- Two of these per drone, 120 a year, hold the front corners of a battery lid that is opened at every pack change.
- Datum: the top of a flat aluminium deck, 1.5 mm thick, at the post's axis.
- In the deck: a 3.2 mm hole on the axis for a 2.9 × 9.5 mm tapping screw from below, and a 3.0 mm hole 5.5 mm away, on the side toward which the lid falls.
- Above: the lid, 1.6 mm thick. Its inside crosses the axis about 68 mm up and slopes by about 26°. An M3 × 6 screw comes through it, square to its surface, and crosses the post's axis 3 mm below the lid's inside.
- The left and right corners are mirror images.
- Load: about 20 N along the lid screw, from the seal and the air.

The lid screw is undone at each pack change, so it needs a metal thread. The post is printed in PA12 with a stepped hole in its top, 4 mm and then 3.2 mm across, for a heat-set M3 insert. The hole is 6 mm deep, and the screw reaches about 4.3 mm into it.

The top is cut parallel to the lid, so the thin sheet is clamped flat and not bent. That only works if the post can't turn. A 2.8 mm peg under the foot enters the deck's second hole and sets the direction.

The shaft is 10 mm across and widens to 16 mm at the foot, because a sideways push on the lid bends a post 68 mm tall most at its base. The tapping screw gets a 2.3 mm pilot, 11 mm deep. The post is symmetrical about the plane of its slope, so one shape serves both corners.

CAD program (CadQuery, mm):

```python
"""Front post."""

import math
import cadquery as cq

TAPPING_PILOT = 2.3
POST_D, POST_FOOT, POST_PEG, POST_SINK = 10, 16, 5.5, 3
DECK_T = 1.5
TOP_TILT = math.radians(26.176)  # the lid's slope at the front screw
TOP_HEIGHT = 67.365  # where the screw's axis meets the post's top

# The plane of a lid post's top, in the post.
top = cq.Plane(
    origin=((POST_SINK - 0.15) * math.sin(TOP_TILT), 0, TOP_HEIGHT),
    xDir=(math.cos(TOP_TILT), 0, -math.sin(TOP_TILT)),
    normal=(math.sin(TOP_TILT), 0, math.cos(TOP_TILT)),
)

piece = (
    cq.Workplane("XZ")
    .polyline([(0, 0), (POST_FOOT / 2, 0), (POST_FOOT / 2, 3), (POST_D / 2, 28), (POST_D / 2, 80), (0, 80)])
    .close()
    .revolve(360, (0, 0, 0), (0, 1, 0))
)
piece = piece.cut(cq.Workplane(top).rect(40, 40).extrude(30))
piece = piece.union(cq.Workplane("XY").center(POST_PEG, 0).circle(1.4).extrude(-DECK_T))
piece = piece.cut(cq.Workplane("XY").circle(TAPPING_PILOT / 2).extrude(11))
piece = piece.cut(cq.Workplane(top).circle(2).extrude(-4))
piece = piece.cut(cq.Workplane(top).circle(1.6).extrude(-6))

result = piece
```
